- Rear piston of an air gripper: it pulls a rod backward by 4.44 mm to close the jaws.
- Heights are from the body's rear end, air vented. The bore is 25 mm.
- Closed stop: the cap's front face at 8.56. The piston may press on it with about 285 N.
- Open stop: a 1.5 mm rubber ring on the rod, in the 21.5 mm pocket of the piston ahead. The ring's rear face is at 28.5; the pocket's mouth is at 25.5.
- Rod: M12 x 1 male thread from 13.2, then 13.94 mm diameter above a short cone that starts at 25.5. Thread locker holds it in the piston and seals the thread. The rod is hollow: the spring that opens the jaws, 7.6 mm in diameter, runs from the cap through the piston into it.
- Air at 0.6 MPa, 202 N, enters through a 2 mm passage at 23.5. A 2 mm breather passage at 10 must stay open even when closed.
- It carries a lip seal, 21 x 25 x 2.8 mm, and a split magnet ring, 24 x 17 x 3 mm, which works switches outside the bore.
- 2,000 a year.

The stops fix both ends: the rear face at 13.0 and the front at 28.5, so the piston is 15.5 mm long. The 24.9 mm diameter ends 9.5 mm from the rear face. That is at 22.5, just where the air passage begins.

The rest is a 20 mm hub. It enters the pocket with room for air round it, backs the rubber ring and lengthens the thread to 12.5 mm. A 14 mm counterbore, 3 mm deep, centres the rod above the thread.

The magnet groove lies near the rear and leaves 2.5 mm of metal outside the thread. Behind it the skirt drops to 24 mm. Together with the magnet's own 24 mm, this keeps a 0.5 mm gap round the piston at the breather passage when the jaws are closed.

6061-T6 is light and non-magnetic. All the diameters are turned in one chucking, so that seal, pilot and thread run true, and the piston is then anodised.

The model, in build123d:

```python
"""Piston B, the rear piston, hub up. Its rear face is on z = 0, which lies 13.0 from the body's rear end when vented."""

from build123d import *

BORE_D = 25  # H8 once anodised
PISTON_PLAY = 0.1
GLAND_D = 21  # JIS B 2406 gland P21
GLAND_W = 3.2
GLAND_LAND = 1.2
EDGE = 0.3  # lead-in chamfer on turned pieces
PISTON_B_H = 9.5
PISTON_HUB_D = 20  # lengthens the thread and carries the bumper
PISTON_HUB_H = 6
SKIRT_D = 24  # lets the spring room breathe
MAGNET_ID = 17  # gives about 4.5 mT in the middle of a switch
MAGNET_H = 3
MAGNET_Z = 1
ROD_D = 14
ROD_THREAD_D = 12  # M12 x 1
ROD_PILOT_L = 3  # with its cone
ON_FLOOR = (Align.CENTER, Align.CENTER, Align.MIN)
PISTON_D = BORE_D - PISTON_PLAY
PISTON_B_L = PISTON_B_H + PISTON_HUB_H
PISTON_B_GLAND_Z = PISTON_B_H - GLAND_LAND - GLAND_W


def annulus(inner, outer, z, width):
    """A plain ring about the z axis, from z up: the room of a turned groove."""
    with BuildPart(mode=Mode.PRIVATE) as ring:
        with BuildSketch(Plane.XY.offset(z)):
            Circle(outer / 2)
            Circle(inner / 2, mode=Mode.SUBTRACT)
        extrude(amount=width)
    return ring.part


def rims(builder, d, *heights):
    """The circular edges of one diameter at these heights."""
    return [e for e in builder.edges().filter_by(GeomType.CIRCLE)
            if abs(e.radius - d / 2) < 1e-3 and any(abs(e.arc_center.Z - z) < 1e-3 for z in heights)]


with BuildPart() as piston:
    Cylinder(PISTON_D / 2, PISTON_B_H, align=ON_FLOOR)
    Cylinder(PISTON_HUB_D / 2, PISTON_B_L, align=ON_FLOOR)
    add(annulus(SKIRT_D, BORE_D, 0, MAGNET_Z), mode=Mode.SUBTRACT)
    add(annulus(MAGNET_ID, BORE_D, MAGNET_Z, MAGNET_H), mode=Mode.SUBTRACT)
    add(annulus(GLAND_D, BORE_D, PISTON_B_GLAND_Z, GLAND_W), mode=Mode.SUBTRACT)
    with Locations((0, 0, PISTON_B_L)):
        CounterBoreHole(ROD_THREAD_D / 2, ROD_D / 2, ROD_PILOT_L)
    chamfer(rims(piston, SKIRT_D, 0) + rims(piston, PISTON_D, PISTON_B_H)
            + rims(piston, PISTON_HUB_D, PISTON_B_L) + rims(piston, ROD_D, PISTON_B_L), EDGE)

result = piston.part
```
